Inside a gearbox, a gear and a taper roller bearing share one shaft, and something must carry the clamping force between them. The bearing's inner ring has a 35 mm bore. Take its small end face as datum.

The bearing's cage sticks out past that face and needs 4 mm of room there, so within those 4 mm nothing may be larger than 41 mm across. A shim, 35 × 45 mm and 0.5 mm thick, lies 6 mm from the datum, against the gear's hub. The hub is 52 mm across, with a 38 mm bore and two keyways, 10 mm wide, with floors 22.3 mm from the axis. The shim must be backed over bore and keyways.

An end bolt clamps the stack with 30 kN. Everything runs in gear oil. One per gearbox, 400 a year.

Two diameters are needed: small beside the cage, large against the shim. I turn the ring from C45 tube, which leaves little to bore out, and blacken it; the oil does the rest.

The 35.1 mm bore slips over the shaft. The first 4 mm from the bearing are 41 mm across, the most the cage allows. The last 2 mm widen to 45 mm, the shim's own size. That foot backs the shim across bore and keyways, so the shim is not pressed into them.

The total length is 6 mm. The narrow part's chamfered end face has 281 mm², so the clamp force gives 30,000 / 281 = 107 MPa, well below C45's yield. The outer corners and the bore's ends have 0.3 mm chamfers, so that no burr tilts the bearing or spoils the shim's setting.

CAD program (build123d, mm):

```python
"""Cover distance ring.

z = 0 is its face on the shim; the bearing's end face, the brief's datum, lies at z = 6.
"""

from build123d import *

ADD = Mode.ADD
COVER_BEARING = (35, 62, 18, 14, 50.5, 18, 41, 4)
SHIM = 0.5  # nominal; on each shaft one shim sets the bevel mesh and one the bearings' preload
PRELOAD_SHIM = (35.1, 45, SHIM)  # DIN 988


def outline(plane, corners):
    """A polygon; a third number rounds that corner."""
    if sum(a[0] * b[1] - b[0] * a[1] for a, b in zip(corners, corners[1:] + corners[:1])) < 0:
        corners = corners[::-1]
    with BuildSketch(plane) as sketch:
        Polygon(*[p[:2] for p in corners], align=None)
        for x, y, *radius in corners:
            if any(radius):
                fillet(sketch.vertices().sort_by_distance((x, y, 0))[0], radius[0])
    return sketch.sketch


def chamfered(profile):
    """A turned profile of (radius, z); a third number chamfers that corner."""
    out = []
    for before, (r, z, *size), after in zip(profile[-1:] + profile[:-1], profile, profile[1:] + profile[:1]):
        here = Vector(r, z)
        out += [tuple(here + (Vector(*p[:2]) - here).normalized() * size[0])[:2] for p in (before, after)] if size else [(r, z)]
    return out


def spun(profile, mode=ADD):
    revolve(outline(Plane.XZ, chamfered(profile)), Axis.Z, mode=mode)


def sleeve(bore, d, length, edge=0.3):
    return [(bore / 2, 0, edge), (d / 2, 0, edge), (d / 2, length, edge), (bore / 2, length, edge)]


def distance_ring(bearing):
    """It bears on a cone's small end, and keeps the next shim or washer out of the cage's room."""
    bore, _, width, _, _, cone, shoulder, room = bearing
    return sleeve(bore + 0.1, shoulder, width - cone + room)


COVER_RING_FOOT = 2  # it spans the crown wheel's bore and keyways
COVER_RING = [*sleeve(*PRELOAD_SHIM[:2], COVER_RING_FOOT)[:3], (distance_ring(COVER_BEARING)[1][0], COVER_RING_FOOT),
              *[(r, COVER_RING_FOOT + z, edge) for r, z, edge in distance_ring(COVER_BEARING)[2:]]]
profile = COVER_RING

with BuildPart() as part:
    spun(profile)

result = part.part
```
